Design the shaft of a 6,000 rpm servo motor. Positions count rearward from the motor's mounting face.
- Output end: 19 k6, smooth, 40 mm forward of the face, M6 thread in its centre.
- Front bearing: 20 mm bore, from 7 to 21 mm, fixed endwise with a 1.2 mm circlip before it.
- Rotor core with its end plates: 22 mm bore, from 30.96 to 95.04 mm, pressed on from behind.
- Rear bearing: 15 mm bore, from 107 to 118 mm, pressed on from behind.
- Resolver rotor: 9.53 mm bore, 13.5 mm hub, from 122 to 138 mm, clamped by an M6 nut 6 mm high.
- Loads: 450 N across at 20 mm forward of the face, 180 N pushing in, 11.5 Nm peak. The rotor has only 0.5 mm of air round it.
- 10,000 a year.

C45 bar, turned and then ground on the output end and seats, is strong enough here. The 450 N gives 15.3 Nm at the front bearing's centre, and about 20 MPa at the worst relief groove just behind. Taken as 20 mm throughout, the shaft bows less than 0.01 mm between the bearings.

A 25 mm collar between front bearing and core is the thickest part and serves both as shoulder. From there the steps only fall towards the rear, so core, bearing and resolver all go on from behind. The core's seat is 22.04 mm, a press fit of 0.04 mm, and both bearing journals are 0.01 mm over size.

A 19 mm step stops the rear bearing at 107 mm. The tail is 9.5 mm for the resolver and ends in an M6 thread. Grooves 1.1 mm wide at the shoulders let the grinding wheel run out. The front end is tapped M6, from 5 to 16 mm deep.

CAD program (build123d, mm):

```python
"""Shaft."""

import functools
import math
from build123d import *

SHAFT_D, SHAFT_OUT = 19, 40
FRONT_BEARING, FRONT_BEARING_AT = (20, 47, 14, 28.6), 7
REAR_BEARING, REAR_BEARING_AT = (15, 35, 11, 21.4), 107
SHAFT_CLIP = (19, 1.3, 1.2, 2.6)  # DIN 471: groove diameter, groove width, thickness, radial width
SHAFT_TAP = (6, 5, 16, 21)
STACK_AT = 34
CORE_D, CORE_BORE, CORE_FIT = 37, 22, 0.04
CORE_SHEET, CORE_SHEETS = 0.5, 116
CORE_L = CORE_SHEET * CORE_SHEETS
PLATE_T = 3.04
JOURNAL_FIT, COLLAR_SHAFT_D, REAR_COLLAR_D, SPACER_D = 0.01, 25, 19, 13.5
RELIEF_W, RELIEF_DEPTH = 1.1, 0.25
TAIL_D = 9.5
TAIL_AT = 135.7
THREAD_D = 6
THREAD_AT = 137.5
NECK_D = 4.6
END_AT = 144.6
CENTRE_D, CENTRE_BORE, CENTRE_DEPTH = 9.6, 6.4, 5  # DIN 332 D, M6
TAIL_CENTRE_DEPTH = 2.5
RESOLVER_AT = 122


def slope(degrees):
    return math.tan(math.radians(degrees))


def outline(corners, plane=Plane.XY):
    """A closed sketch through corners (u, v); a third number rounds that corner."""
    with BuildSketch() as sketch:
        with BuildLine():
            Polyline(*dict.fromkeys((round(c[0], 9), round(c[1], 9)) for c in corners), close=True)
        make_face()
        for u, v, radius in (c for c in corners if len(c) == 3):
            fillet(sketch.vertices().sort_by_distance((u, v, 0))[0], radius)
    face = sketch.face()
    return plane * (face if face.normal_at().Z > 0 else -face)


def half_section(corners):
    """Corners (radius, z), to be revolved about z."""
    return outline(corners, Plane.XZ)


def annulus(outer, inner, z=0):
    with BuildSketch(Plane.XY.offset(z)) as sketch:
        Circle(outer / 2)
        Circle(inner / 2, mode=Mode.SUBTRACT)
    return sketch.sketch


@functools.cache
def tapped_hole(thread, drill, thread_depth, drill_depth):
    """A blind tapped hole, from z = 0 downward, with the drill's point."""
    with BuildPart() as hole:
        revolve(half_section([(0, 0), (thread / 2, 0), (thread / 2, -thread_depth), (drill / 2, -thread_depth),
                              (drill / 2, -drill_depth), (0, -drill_depth - 0.3 * drill)]), Axis.Z)
    return hole.part


SEAT_END = FRONT_BEARING_AT + FRONT_BEARING[2]
CORE_FROM, CORE_TO = STACK_AT - PLATE_T, STACK_AT + CORE_L + PLATE_T + 1.2
SHAFT_STEPS = [(SHAFT_D + JOURNAL_FIT, -SHAFT_OUT, 0), (FRONT_BEARING[0] + JOURNAL_FIT, 0, SEAT_END), (COLLAR_SHAFT_D, SEAT_END, CORE_FROM),
               (CORE_BORE + CORE_FIT, CORE_FROM, CORE_TO), (REAR_COLLAR_D, CORE_TO, REAR_BEARING_AT),
               (REAR_BEARING[0] + JOURNAL_FIT, REAR_BEARING_AT, REAR_BEARING_AT + REAR_BEARING[2] + 0.5),
               (SPACER_D, REAR_BEARING_AT + REAR_BEARING[2] + 0.5, RESOLVER_AT), (TAIL_D, RESOLVER_AT, TAIL_AT), (THREAD_D, TAIL_AT, END_AT)]
SHAFT_CHAMFER, THREAD_CHAMFER = 0.5, 0.6
SHAFT_FRONT = [p for d, a, b in SHAFT_STEPS[:3] for p in ((d / 2 - SHAFT_CHAMFER, a), (d / 2, a + SHAFT_CHAMFER), (d / 2, b))]
SHAFT_REAR = [p for d, a, b in SHAFT_STEPS[3:] for c in [THREAD_CHAMFER if d == THREAD_D else SHAFT_CHAMFER] for p in ((d / 2, a), (d / 2, b - c), (d / 2 - c, b))]
SHAFT_GROOVES = [(SHAFT_CLIP[0], FRONT_BEARING_AT - SHAFT_CLIP[1], FRONT_BEARING_AT),
                 (FRONT_BEARING[0] - 2 * RELIEF_DEPTH, SEAT_END - RELIEF_W, SEAT_END),
                 (CORE_BORE - 2 * RELIEF_DEPTH, CORE_FROM, CORE_FROM + RELIEF_W),
                 (REAR_BEARING[0] - 2 * RELIEF_DEPTH, REAR_BEARING_AT, REAR_BEARING_AT + RELIEF_W),
                 (TAIL_D - 2 * RELIEF_DEPTH, RESOLVER_AT, RESOLVER_AT + RELIEF_W), (NECK_D, TAIL_AT, THREAD_AT)]

cone = (CENTRE_D - CENTRE_BORE) / 2 / slope(30)
with BuildPart() as shaft:
    revolve(half_section([(0, -SHAFT_OUT), *SHAFT_FRONT, *SHAFT_REAR, (TAIL_CENTRE_DEPTH * slope(30), END_AT),
                          (0, END_AT - TAIL_CENTRE_DEPTH)]), Axis.Z)
    for diameter, start, end in SHAFT_GROOVES:
        extrude(annulus(CORE_D, diameter, start), end - start, mode=Mode.SUBTRACT)
    with Locations(Location((0, 0, -SHAFT_OUT), (180, 0, 0))):
        add(tapped_hole(*SHAFT_TAP), mode=Mode.SUBTRACT)
    revolve(Pos(0, 0, -SHAFT_OUT) * half_section([(0, 0), (CENTRE_D / 2, 0), (CENTRE_BORE / 2, cone), (CENTRE_BORE / 2, CENTRE_DEPTH),
                                                  (0, CENTRE_DEPTH + 0.3 * CENTRE_BORE)]), Axis.Z, mode=Mode.SUBTRACT)

result = shaft.part
```
